Design the middle section of a model servo's case, 200,000 a year; it carries motor, potentiometer and gear axles. In mm from the output axis and lower seam: the outline is 16.7 × 8.2 from x = 4.1 to −12.6, and the cover, 15.5 × 7 inside with 2 mm posts round its screws, sits at 6.5. From below come a 5 mm motor at x = −7.75, face at 6.1, with a 0.75 locating hole at −9.45, and a 6 mm potentiometer at 0, top at 5.3, with a 0.9 key at 2.1 and a 0.8 shaft. A 0.8 pin at −3.9 starts at 2.9. Gears 6.5 across rest at 6.25 round the pin and 7.1 round the shaft; tooth forces reach 20 N.

Screws of 1 mm pass at (3.1, −3.1) and (−11.6, 3.1). The cap has 0.95 holes on the other diagonal and a slot in the end at x = 4.1, 2 mm wide at the cap's underside at −4, widening 5° a side upward and 20° inward, where three 0.6 wires leave 30° downward, centred at −3.5 and, measured square to their run, 0.225 above a parallel ramp.

Motor, pin and shaft set the gear centres, so one piece locates all three, and its 0.8 mm deck carries both axles. I mould it in nylon, which fills 0.6 mm walls on our presses.

The pin's seat is 3.35 mm deep with 0.02 mm of press, reaching into a boss under the deck. The shaft's bearing runs through the deck and a boss up to gear 2, cut back on the side where gear 1's wheel passes. Under the deck two saddles hold the motor and one the potentiometer, with ribs to the walls. A 0.7 mm peg enters the motor's hole and sets its angle. The motor stops on a shoulder at its outer side only; the rest of its face stays open to the gears.

Above the seam a rim 1.4 mm high at the motor end guides the cover, and one of 0.45 mm at the other end stays under gear 2. Below are two 0.9 mm pegs and a wedge-shaped tongue that leaves 0.45 mm for the wires, so it pinches them.

CAD program (build123d, mm):

```python
"""Body.

The solid's origin is on the output axis at the lower seam; levels named _Z, and exit_z, count from the cap's underside, 4 mm lower.
"""

import math
from build123d import *

LENGTH = 16.7
WIDTH = 8.2
CORNER_R = 0.8
CAP_H = 4
BODY_H = 6.5
SEAM = 0.1  # chamfer on each side of a seam
WALL = 0.6
DRAFT = 0.5
INSIDE_R = 0.2  # between walls and floors
LEAD_IN = 0.3  # at the mouths of seats and on spigots
SMALL_LEAD_IN = 0.15  # on both parts where they are too thin for more: axles and their bores, the ends of teeth
PLAY = 0.05  # on the diameter of a seat; centres are held to 0.02 and axles' bores to 0.005, as fine gears need
LEAD_END = WIDTH / 2
MOTOR_END = LEAD_END - LENGTH
MIDDLE = LEAD_END - LENGTH / 2
POST_INSET = 1
POST_R = 1.1
COVER_POST_R = 1  # clears gear 2
POST_Y = WIDTH / 2 - POST_INSET
SCREW_POSTS = [(LEAD_END - POST_INSET, -POST_Y), (MOTOR_END + POST_INSET, POST_Y)]
PEG_POSTS = [(x, -y) for x, y in SCREW_POSTS]
PEG_D, PEG_H, PEG_LEAD_IN = 0.9, 1.2, 0.25
CASE_SCREW_CLEAR = 1.1
DECK_T = 0.8
DECK_DROP = 0.4  # the deck lies under the upper seam, flush with the motor's face
PIN_BOSS_W, PIN_BOSS_H = 2, 0.15  # gear 1 rests on it
SHAFT_BOSS_R, SHAFT_BOSS_CUT = 1.3, 0.2  # lower bearing of the output; gear 2 rests on it, and it is cut back beside gear 1
RIB = 0.6
SADDLE_H = 3.2  # of the motor's and the potentiometer's saddles and the pin's boss, under the deck
SADDLE_OPEN = 0.55  # share of a seat's diameter that stays open toward the flanks
FINE_MODULE = 0.15
MOTOR_TEETH, PINION_TEETH, WHEEL_TEETH = 9, 10, 42
PIN_X = -FINE_MODULE * (PINION_TEETH + WHEEL_TEETH) / 2
MOTOR_MESH_ROOM = 0.025  # added to the first mesh's centres, as the glued motor has no play to give way with
MOTOR_X = PIN_X - FINE_MODULE * (MOTOR_TEETH + WHEEL_TEETH) / 2 - MOTOR_MESH_ROOM
WHEEL_1_H = 0.6
WHEEL_2_H = 0.8
GAP = 0.25  # between wheels that overlap; each gear stands on the end of the pinion below it
PIN_D, POT_SHAFT_D = 0.8, 0.8  # the two axles
GEAR_PLAY = 0.03  # on them, and in the output's lower bearing
PIN_L, PIN_PRESS = 7.5, 0.02  # the pin is pressed into the deck, and ends inside gear 3, which traps it
GEAR_3_BORE_H = 2.5  # blind: a longer sleeve round the pin is too thin to fill, and the solid end backs the teeth
HIGH_SPIGOT_H, HIGH_SPIGOT_X = 1.4, MOTOR_X - 1.1  # its floor is the shoulder that the motor stops on
LOW_SPIGOT_H, LOW_SPIGOT_X = 0.45, PIN_X + 2.2
SPIGOT_CORNER_R = 0.4
RIM_LEAD_IN = 0.1  # on the low spigot and inside the cover's rim
COVER_Z = CAP_H + BODY_H
DECK_Z = COVER_Z - DECK_DROP
GEAR_1_Z = DECK_Z + PIN_BOSS_H
GEAR_2_Z = GEAR_1_Z + WHEEL_1_H + GAP
GEAR_3_Z = GEAR_2_Z + WHEEL_2_H + GAP
PIN_Z = GEAR_3_Z + GEAR_3_BORE_H - GAP - PIN_L
MOTOR_D = 5
MOTOR_PLAY = 0.02  # in its saddles, for the glue
MOTOR_KEY_D, MOTOR_KEY_H, MOTOR_KEY_X = 0.7, 0.5, -1.7  # a peg of the body enters a hole in its face, and clocks its pins to 1 deg
POT_D = 6
POT_KEY_D = 0.9
POT_KEY_X = 2.1
POT_Z = DECK_Z - DECK_T  # top face
WIRE_D = 0.6
EXIT_ANGLE = 30  # downward, between the cap's ramp and the body's tongue
EXIT_Z = 0.5  # the wires' centre at the end face
SLOT_W, SLOT_DRAFT = 2, 5  # the tongue is a wedge: it enters with 0.3 to spare on each side, and leads the pegs in
DOVETAIL = 20  # the slot widens inward, so that the lead can't bend the tongue out
PINCH = 0.15  # by which tongue and ramp squeeze the insulation
UP = (Align.CENTER, Align.CENTER, Align.MIN)
DOWN = (Align.CENTER, Align.CENTER, Align.MAX)


def level(z):
    return Plane.XY.offset(z)


def case_outline(z):
    with BuildSketch(level(z)) as outline:
        with Locations((MIDDLE, 0)):
            RectangleRounded(LENGTH, WIDTH, CORNER_R)
    return outline.sketch


def room_outline(z, posts, post_r, play=0.0, corner_r=WALL / 2):
    """The inside of the walls, less the corner posts."""
    with BuildSketch(level(z)) as outline:
        with Locations((MIDDLE, 0)):
            Rectangle(LENGTH - 2 * (WALL + play), WIDTH - 2 * (WALL + play))
        with Locations(*posts):
            Circle(post_r + play, mode=Mode.SUBTRACT)
        fillet(outline.vertices(), corner_r)
    return outline.sketch


def exit_z(x, side=0):
    """Height of the wires' centre (0), the tongue (1) or the ramp (-1) where the lead leaves the case."""
    slope = math.radians(EXIT_ANGLE)
    return EXIT_Z + (LEAD_END - x) * math.tan(slope) + side * (WIRE_D - PINCH) / 2 / math.cos(slope)


def slot_outline(z, play=0.0):
    """The lead's slot as seen from above: a dovetail."""
    half, flare = (SLOT_W - play) / 2, WALL * math.tan(math.radians(DOVETAIL))
    side = [(LEAD_END + WALL, half - flare), (LEAD_END - 2 * WALL, half + 2 * flare)]
    with BuildSketch(level(z)) as outline:
        Polygon(*side, *[(x, -y) for x, y in reversed(side)], align=None)
    return outline.sketch


def saddle_outline(z, x, d, side):
    """One end of a round seat, with a rib to each wall; the seat is bored through it afterwards."""
    with BuildSketch(level(z)) as outline:
        with Locations((x, 0)):
            Circle(d / 2 + WALL + PLAY)
            with Locations((side * (SADDLE_OPEN * d / 2 - WIDTH / 2), 0)):
                Rectangle(WIDTH, WIDTH, mode=Mode.SUBTRACT)
            with Locations((side * (SADDLE_OPEN * d / 2 + RIB / 2), 0)):
                Rectangle(RIB, WIDTH)
        fillet([corner for corner in outline.vertices() if abs(corner.Y) < WIDTH / 2 - WALL], INSIDE_R)
    return outline.sketch


def spigot(x, side, height, lead_in):
    """The part of the cover's spigot that lies on that side of x."""
    with BuildPart() as rim:
        extrude(room_outline(BODY_H, SCREW_POSTS + PEG_POSTS, COVER_POST_R, PLAY / 2, SPIGOT_CORNER_R), amount=height)
        draft(rim.faces().sort_by(Axis.Z)[1:-1], level(BODY_H), DRAFT)
        chamfer(rim.edges().group_by(Axis.Z)[-1], lead_in)
        split(bisect_by=Plane.YZ.offset(x), keep=Keep.TOP if side > 0 else Keep.BOTTOM)
    return rim.part


def body_skin():
    deck = DECK_Z - CAP_H
    with BuildPart() as skin:
        extrude(case_outline(0), amount=BODY_H, taper=DRAFT)
        chamfer(skin.edges().group_by(Axis.Z)[0] + skin.edges().group_by(Axis.Z)[-1], SEAM)
        add(spigot(HIGH_SPIGOT_X, -1, HIGH_SPIGOT_H, LEAD_IN))
        add(spigot(LOW_SPIGOT_X, 1, LOW_SPIGOT_H, RIM_LEAD_IN))
        # The spigots are hollowed to rims: down to the motor's shoulder, and from there on down to the deck
        extrude(room_outline(deck + WALL, SCREW_POSTS + PEG_POSTS, COVER_POST_R, RIB), amount=HIGH_SPIGOT_H, mode=Mode.SUBTRACT)
        with BuildSketch(level(deck)):
            add(room_outline(0, SCREW_POSTS + PEG_POSTS, COVER_POST_R, RIB))
            split(bisect_by=Plane.YZ.offset(HIGH_SPIGOT_X))
            with Locations(((HIGH_SPIGOT_X + LOW_SPIGOT_X) / 2, 0)):
                Rectangle(LOW_SPIGOT_X - HIGH_SPIGOT_X, WIDTH - 2 * WALL - 2 * PLAY)
        extrude(amount=DECK_DROP + HIGH_SPIGOT_H, mode=Mode.SUBTRACT)
        # The pegs' posts are cored from above
        with Locations(*[(x, y, BODY_H) for x, y in PEG_POSTS]):
            Cylinder(PEG_D / 2, BODY_H - WALL, align=DOWN, mode=Mode.SUBTRACT)
        # Thrust boss for gear 1, and the seat of the gear pin
        with Locations((PIN_X, 0, deck)):
            Cylinder(PIN_BOSS_W / 2, PIN_BOSS_H, align=UP)
        with Locations((PIN_X, 0, GEAR_1_Z - CAP_H)):
            seat_r = (PIN_D - PIN_PRESS) / 2
            Cylinder(seat_r, GEAR_1_Z - PIN_Z, align=DOWN, mode=Mode.SUBTRACT)
            Cone(seat_r, seat_r + SMALL_LEAD_IN, SMALL_LEAD_IN, align=DOWN, mode=Mode.SUBTRACT)
        # Thrust boss for gear 2, and the output's lower bearing
        with BuildSketch(level(deck)):
            Circle(SHAFT_BOSS_R)
            split(bisect_by=Plane.YZ.offset(-SHAFT_BOSS_CUT))
        extrude(amount=GEAR_2_Z - DECK_Z)
        with Locations((0, 0, GEAR_2_Z - CAP_H)):
            Cylinder((POT_SHAFT_D + GEAR_PLAY) / 2, GEAR_2_Z - POT_Z - SMALL_LEAD_IN, align=DOWN, mode=Mode.SUBTRACT)
    return skin.part


deck, ceiling = DECK_Z - CAP_H, POT_Z - CAP_H
with BuildPart() as room:
    extrude(room_outline(0, SCREW_POSTS + PEG_POSTS, POST_R), amount=ceiling, taper=DRAFT)
    fillet(room.edges().group_by(Axis.Z)[-1], INSIDE_R)
    # Two saddles hold the motor, a third the potentiometer; ribs tie them to the walls
    for side in (-1, 1):
        extrude(saddle_outline(ceiling, MOTOR_X, MOTOR_D, side), amount=-SADDLE_H, taper=DRAFT, mode=Mode.SUBTRACT)
    extrude(saddle_outline(ceiling, 0, POT_D, -1), amount=-SADDLE_H, taper=DRAFT, mode=Mode.SUBTRACT)
    # Boss of the gear pin, between the saddles
    with Locations((PIN_X, 0, ceiling)):
        Box(PIN_BOSS_W, PIN_BOSS_W, SADDLE_H, align=DOWN, mode=Mode.SUBTRACT)
with BuildPart() as body:
    add(body_skin())
    add(room.part, mode=Mode.SUBTRACT)
    # Seats of motor and potentiometer, the hole for its key, and the mouth of its shaft's bearing
    seats = ((MOTOR_X, MOTOR_D + MOTOR_PLAY, ceiling - SADDLE_H, deck, LEAD_IN), (0, POT_D + PLAY, ceiling - SADDLE_H, ceiling, LEAD_IN),
             (POT_KEY_X, POT_KEY_D + PLAY, ceiling, deck, SMALL_LEAD_IN), (0, POT_SHAFT_D + GEAR_PLAY, ceiling, deck, SMALL_LEAD_IN))
    for x, d, mouth, end, lead_in in seats:
        with Locations((x, 0, mouth)):
            Cylinder(d / 2, end - mouth, align=UP, mode=Mode.SUBTRACT)
            Cone(d / 2 + lead_in, d / 2, lead_in, align=UP, mode=Mode.SUBTRACT)
    # The peg that clocks the motor
    with Locations((MOTOR_X + MOTOR_KEY_X, 0, deck)):
        Cylinder(MOTOR_KEY_D / 2, MOTOR_KEY_H, align=DOWN)
    chamfer(body.edges(Select.LAST).group_by(Axis.Z)[0], SMALL_LEAD_IN)
    with Locations(*SCREW_POSTS):
        Cylinder(CASE_SCREW_CLEAR / 2, BODY_H, align=UP, mode=Mode.SUBTRACT)
    # Dowel pegs for the cap
    with Locations(*PEG_POSTS):
        Cylinder(PEG_D / 2, PEG_H, align=DOWN)
    chamfer(body.edges().group_by(Axis.Z)[0], PEG_LEAD_IN)
    # Tongue: closes the cap's slot and pinches the lead on the ramp
    with BuildPart(mode=Mode.PRIVATE) as tongue:
        with BuildSketch(Plane.XZ):
            lean = CAP_H * math.tan(math.radians(DRAFT))
            inner, outer = LEAD_END - WALL, LEAD_END - lean
            Polygon((inner - lean, SEAM), (inner, exit_z(inner, 1) - CAP_H), (outer, exit_z(outer, 1) - CAP_H), (LEAD_END, SEAM), align=None)
        extrude(amount=SLOT_W, both=True)
        extrude(slot_outline(-CAP_H, PLAY), amount=CAP_H + WALL, taper=-SLOT_DRAFT, mode=Mode.INTERSECT)
    add(tongue.part)

result = body.part
```
